Between the inner rings of two 6003 bearings (17 mm bore, inner rings 22.8 mm outside) in a drone motor, this piece turns with the shaft and sets the preload when a screwed cap clamps the rings. The outer rings are held 11 mm apart by a fixed spacer with a 31 mm bore, which has 0.09 mm to spare all round in the housing, and the inner rings must be drawn 0.02 mm closer than that; the 16.99 mm shaft, with a 0.5 mm lead on its end, is pushed through by hand after bearings and spacers are already in their housing, where nothing can be seen or reached. The motor runs at up to 3,800 rpm, and 800 pieces are needed a year.

Length is what matters here: 10.98 mm, or 0.02 mm less than the outer spacer. Each piece is turned from 7075 tube and then ground to length against its own outer spacer, so that only the difference has to be held.

The sleeve is 21 mm outside, which keeps it on the inner rings' faces and off the seals. Its 17.2 mm bore slides over the shaft with 0.1 mm to spare all round, since the bearings do the centring.

A plain sleeve would drop to one side before the shaft is in, and block it out of sight. So a rib 2 mm thick and 30.4 mm across stands near mid-length. It holds the sleeve within 0.3 mm of the outer spacer's centre, and so at most 0.39 mm off the axis before the shaft comes, which the shaft's 0.5 mm lead picks up. Once the shaft is in, the sleeve can still sit 0.105 mm off centre on it, and the outer spacer 0.09 mm off in the housing. A rib 30.6 mm across, with 0.2 mm all round, would have 0.005 mm left, which ordinary turning tolerances use up, and could rub at speed. At 30.4 mm it runs clear by 0.1 mm.

The part in build123d (millimetres):

```python
"""Inner spacer."""

from build123d import *

BASE_FLOOR = 58
BEARING = (17, 35, 10)  # 6003
BEARING_Z = (BASE_FLOOR, 79)
BEARING_PRELOAD = 0.02
SHAFT_SHOULDER_D = 21
LOW = (Align.CENTER, Align.CENTER, Align.MIN)
SPACER = (34.8, 31, BEARING_Z[1] - BEARING_Z[0] - BEARING[2])
INNER_SPACER, SPACER_RIB = (SHAFT_SHOULDER_D, BEARING[0] + 0.2, SPACER[2] - BEARING_PRELOAD), (SPACER[1] - 0.6, 4, 6)  # the rib centres it until the shaft is in, and then runs clear

with BuildPart() as spacer:
    Cylinder(INNER_SPACER[0] / 2, INNER_SPACER[2], align=LOW)
    with Locations((0, 0, SPACER_RIB[1])):
        Cylinder(SPACER_RIB[0] / 2, SPACER_RIB[2] - SPACER_RIB[1], align=LOW)
    Hole(INNER_SPACER[1] / 2)

result = spacer.part
```
